On a stair-climbing truck, a bent sheet guard protects the motor's end, and its front needs a fixing point on the chassis. Measured outward from the chassis wall, a steel guide tube 50 mm wide and 20 mm high ends there; the guard's 2 mm front sheet lies with its inner face 5 mm ahead of that end, and its M5 x 8 screw sits 59 mm out at the tube's mid-height. A plastic belt slide lies flat against the tube's underside and runs on 20 mm past its end. The guard's side sheet has its inner face at 68 mm and an inside bend radius of 2 mm; there is no steady load, only knocks on the stairs, in rain, and 300 are needed a year.

The screw sits 9 mm beyond the tube's side, so something must reach out from the tube's end. A flat laser-cut strip of S235 does it without a bend, welded across that end along the top and both sides. The underside gets no weld, because a bead there would push the belt slide down.

It is 5 mm thick, which fills the space up to the guard's front sheet. That gives an M5 thread 5 / 0.8 = 6 turns, so the hole is tapped straight into the strip and needs no nut behind it. After the guard's 2 mm the screw has 6 mm left and comes out 1 mm behind, in free space beside the tube.

The strip is 66 mm long and stops where the guard's inside bend begins, so the guard seats flat. Its 20 mm height matches the tube, and the corners have a 2 mm radius.

CAD program (build123d, mm):

```python
"""Guard tab.

x runs outward from the truck's middle, and the chassis wall's outer face is at x = 90. y runs up from the
tube's underside, and z from the tube's end to the guard's front sheet.
"""

import math
from build123d import *

PLATE_T, PLATE_X = 2, 88
GUIDE_H = 20
GUARD_T = 2
GUARD_X = (138, 160)
GUARD_SCREW_X = 149
TAB_T = 5


def polar(r, angle, about=(0, 0)):
    return about[0] + r * math.cos(math.radians(angle)), about[1] + r * math.sin(math.radians(angle))


def bearing_to(a, b):
    return math.degrees(math.atan2(b[1] - a[1], b[0] - a[0]))


def tangents(circles):
    """For each circle (x, y, r) of a loop, the way in which the line to the next one leaves it; r < 0 is a hollow."""
    return [bearing_to(a, b) + math.degrees(math.asin((a[2] - b[2]) / math.dist(a[:2], b[:2])))
            for a, b in zip(circles, [*circles[1:], circles[0]])]


def wrap(*circles):
    """The face inside a band laid anticlockwise round circles (x, y, r)."""
    ways, edges = tangents(circles), []
    for k, (x, y, r) in enumerate(circles):
        come, go, after = ways[k - 1], ways[k], circles[(k + 1) % len(circles)]
        sweep = (go - come) % 360 - 360 * (r < 0)
        if r:
            edges.append(Edge.make_three_point_arc(*(polar(r, come - 90 + sweep * f, (x, y)) for f in (0, 0.5, 1))))
        edges.append(Edge.make_line(polar(r, go - 90, (x, y)), polar(after[2], go - 90, after[:2])))
    return Face(Wire(edges))


def corner(before, at, after, r):
    """The circle that rounds a corner, as wrap takes it."""
    come = bearing_to(before, at)
    turn = (bearing_to(at, after) - come + 180) % 360 - 180
    return (*polar(r / math.cos(math.radians(turn / 2)), come + turn / 2 + math.copysign(90, turn), at[:2]), math.copysign(r, turn))


def outline(*corners):
    """The face inside corners (x, y) or (x, y, radius)."""
    area = sum(a[0] * b[1] - a[1] * b[0] for a, b in zip(corners, [*corners[1:], corners[0]]))
    corners = corners if area > 0 else corners[::-1]
    return wrap(*(corner(corners[k - 1], c, corners[(k + 1) % len(corners)], c[2] if len(c) > 2 else 0) for k, c in enumerate(corners)))


with BuildPart() as p:
    extrude(outline((PLATE_X + PLATE_T, 0, 2), (GUARD_X[1] - 2 * GUARD_T, 0, 2), (GUARD_X[1] - 2 * GUARD_T, GUIDE_H, 2), (PLATE_X + PLATE_T, GUIDE_H, 2)), amount=TAB_T)
    with Locations((GUARD_SCREW_X, GUIDE_H / 2)):
        Hole(5 / 2)

result = p.part
```
